- An adjustable target that tells an inductive switch where a gripper jaw stands.
- It sits in a bed along the jaw's outer end: 8 long, 4.2 wide, with a round bottom. Datum: the axis of that rounding, which is also the axis of an M1.6 countersunk adjusting screw with a Ø3 head.
- The jaw's top lies 2.3 above the axis. Above it runs a channel 5 wide, with its ceiling at 3.8.
- The Ø3 switch looks down from 0.4 above the target and must not see the jaw.
- A spring, Ø2.2 outside, stands on the screw between the bed's blind end and the dog, and takes up the slack.
- It must be settable over at least 2.5 mm, then held by an M2 grub screw from the side, level with the axis and 3.2 in from the jaw's outer end.
- No outside load; greasy, indoors; 2,000 a year.

An inductive switch sees steel best, and the piece carries no load, so free-cutting 11SMnPb30 will do, blackened against rust. Arch and flag are milled on the end of a round bar, and the dog is then parted off.

Its section is an arch 4.1 mm wide that follows the bed's round bottom and can't turn. The flag rises 3.6 mm above the axis. This puts it 1.3 mm above the jaw, so the switch tells the two apart, and 0.2 mm under the channel's ceiling. The flag's edge starts 0.5 mm in from the outer end.

A length of 5 mm leaves 3 mm of adjustment in the 8 mm bed. The outer end is countersunk to 3.6 mm, so the screw's head lies inside the dog. A pocket in the other end, 2.5 mm across and 2.5 mm deep, hides part of the spring, which therefore needs less of the bed. The sides are flat from the axis up, so the upper half of the grub screw bears squarely.

The model, in OpenSCAD:

```openscad
/*
Trip dog. The origin lies on the screw's axis at the outer end; Y points up, Z out of the jaw.

SLOT_TOP and DOG_Z are heights above the underside of the gripper's housing.
*/

$fn = 96;

CLEAR = 1.8;  // ISO 273 clearance hole for M1.6
DRILL_ANGLE = 140;
SLOT_TOP = 11;
DOG_Z = 8.7;
DOG_W = 4.1;
DOG_L = 5;
// over the jaw, and from the dog's outer end
FLAG_PROUD = 1.3;
FLAG_BACK = 0.5;
DOG_TOP = SLOT_TOP + FLAG_PROUD - DOG_Z;
DOG_SINK_D = 3.6;
DOG_POCKET_D = 2.5;
DOG_POCKET_DEEP = 2.5;
eps = 0.01;

function drill_point(d) = d / 2 / tan(DRILL_ANGLE / 2);

// Blind hole down from z = 0, with the drill's point below its depth
module drilled(d, depth) {
    rotate_extrude()
        polygon([
            [0, eps],
            [d / 2, eps],
            [d / 2, -depth],
            [0, -depth - drill_point(d)]
        ]);
}

// Through hole down from z = 0, with a 90 degree countersink
module countersunk(d, sink_d, length) {
    rotate_extrude()
        polygon([
            [0, eps],
            [sink_d / 2 + eps, eps],
            [d / 2, -(sink_d - d) / 2],
            [d / 2, -length - eps],
            [0, -length - eps]
        ]);
}

difference() {
    translate([0, 0, -DOG_L])
        linear_extrude(DOG_L) {
            circle(d = DOG_W);
            translate([-DOG_W / 2, 0])
                square([DOG_W, DOG_TOP]);
        }

    // Step behind the flag
    translate([-DOG_W / 2 - eps, DOG_TOP - FLAG_PROUD, -FLAG_BACK])
        cube([DOG_W + 2 * eps, FLAG_PROUD + eps, FLAG_BACK + eps]);

    // Pocket from the inner end
    translate([0, 0, -DOG_L])
        rotate([180, 0, 0])
            drilled(DOG_POCKET_D, DOG_POCKET_DEEP);

    countersunk(CLEAR, DOG_SINK_D, DOG_L);
}
```
